Our pump's drive hangs from a sheet wall at its front, with gears and motor at the far end. Support that end on the case's floor, so the drive's weight of about 25 N and the motor's 0.5 N m don't twist the wall. Allow for 5 g in transport.

Datum: x forward from the drive's rear plate, y from the drive's middle, z from the floor. The plate's front face offers two M3 threads at y = 0 and 50, z = 41.8; its lower edge is at z = 35.8. Forward of the plate, the drive's body covers y = ±44 from z = 48.8 upward. The floor has two holes for 2.9 mm tapping screws at x = 11, y = -54 and 66. They are driven from above, after the drive has been slid in. Dry room; 3,000 a year.

This is an angle of 1.2 mm galvanised sheet: one laser cut, one bend, no tool.

The upright stands flat against the plate's front face and reaches z = 47.8. That covers the M3 threads and stays 1 mm under the drive's body. It carries the weight in its own plane: 5 g makes 125 N, which over 137 x 1.2 mm is under 1 N/mm².

The foot is 137 mm wide, from y = -62 to 75, much wider than the two M3 screws need. The reason is the screwdriver: both floor screws must lie outside the body's ±44 mm to be reached from above. The wide stance also takes the motor's torque, 0.5 N m over 120 mm, with about 4 N per screw. An 18 mm flange holds them.

CAD program (CadQuery, mm):

```python
"""Drive foot. Stands on the case's floor, against the front face of the drive's rear plate.

Drawn in the pump's own frame: the brief's zero lies at x = 255, y = 40, z = 21.2.
"""

import cadquery as cq

SHEET, BEND_R = 1.2, 1.2  # all sheet metal
CLEAR = {2.2: 2.5, 2.5: 2.9, 2.9: 3.4, 3: 3.4, 4: 4.5, 5: 5.5}  # clearance holes
FLOOR = 20  # underside of a case
FLANGE = 18
DECK_0 = FLOOR + SHEET
PUMP_WALL = 340
PUMP_AT = (40, 87)
HOUSING_L = 85
HOUSING_H = 34
FOOT_SCREWS, FOOT_Y, FOOT_ANCHORS = [(0, -24), (50, -24)], (-22, 115), [(266, -14), (266, 106)]  # the foot under the pump's drive: on its bearing plate, its width, on the case's floor


def about(centre, points):
    return [(centre[0] + u, centre[1] + v) for u, v in points]


plate = PUMP_WALL - HOUSING_L
top = PUMP_AT[1] - HOUSING_H / 2 - 1
mid_y = sum(FOOT_Y) / 2

foot = (
    cq.Workplane("XZ", origin=(0, FOOT_Y[0], 0))
    .polyline([
        (plate, top),
        (plate, DECK_0),
        (plate + FLANGE, DECK_0),
        (plate + FLANGE, DECK_0 + SHEET),
        (plate + SHEET, DECK_0 + SHEET),
        (plate + SHEET, top),
    ])
    .close()
    .extrude(FOOT_Y[0] - FOOT_Y[1])
    .edges(cq.selectors.NearestToPointSelector((plate + SHEET, mid_y, DECK_0 + SHEET)))
    .fillet(BEND_R)
    .edges(cq.selectors.NearestToPointSelector((plate, mid_y, DECK_0)))
    .fillet(BEND_R + SHEET)
)

wall_holes = (
    cq.Workplane("YZ", origin=(plate, 0, 0))
    .pushPoints(about(PUMP_AT, FOOT_SCREWS))
    .circle(CLEAR[3] / 2)
    .extrude(SHEET)
)
floor_holes = (
    cq.Workplane("XY", origin=(0, 0, DECK_0))
    .pushPoints(FOOT_ANCHORS)
    .circle(CLEAR[2.9] / 2)
    .extrude(SHEET)
)

result = foot.cut(wall_holes).cut(floor_holes)
```
